A shuttle's sheet-steel cover is screwed down only along its lower edge. At the top, two small parts under its roof must keep it from shifting toward the bay, where an arm slides past 3 mm away.

- Roof: 1.2 mm DC01, its underside flush with the top of an 8 mm bulkhead; the part is welded to that underside.
- Bulkhead: the part bears on its outer face, the one away from the bay.
- The cover is lowered from above and must engage without tools.
- Load: a fitter's push of 100 N toward the bay, shared by two.
- Room: 22 mm outward from the bulkhead, 25 mm down, 60 mm wide.
- It is coated together with the cover.
- 1,200 a year.

A hook that drops behind the bulkhead needs no screw, so the cover engages as it is lowered.

The part is an angle of 2 mm DC01, the same steel as the roof, which welds and coats with it. It is laser-cut, 30 mm wide, and bent once with an inside radius of 2 mm. One leg, 20 mm long, lies under the roof and gives length for the weld. The other hangs 15 mm down along the bulkhead's outer face.

A push toward the bay presses the hanging leg on the bulkhead. Taken at its tip, 50 N x 15 mm = 750 N mm acts on 30 x 2² / 6 = 20 mm³, or 38 MPa, which is well below the yield of this soft steel.

The rounded outside of the bend, 4 mm in radius, faces the bulkhead's upper edge.

The model, in CadQuery:

```python
"""Cover lug. Welded under the lid, it hooks behind the bulkhead and keeps the lid's edge 3 from the arm."""

import cadquery as cq

LUG_W = 30
LUG_T = 2
LUG_LEGS = (20, 15)

along, down = LUG_LEGS
lug = (
    cq.Workplane("YZ")
    .polyline([(0, 0), (along, 0), (along, -LUG_T), (LUG_T, -LUG_T), (LUG_T, -down), (0, -down)])
    .close()
    .extrude(LUG_W / 2, both=True)
)

# The bend: LUG_T inside, twice that outside
lug = lug.edges(cq.selectors.NearestToPointSelector((0, LUG_T, -LUG_T))).fillet(LUG_T)
lug = lug.faces("<Y").edges(">Z").fillet(2 * LUG_T)

result = lug
```
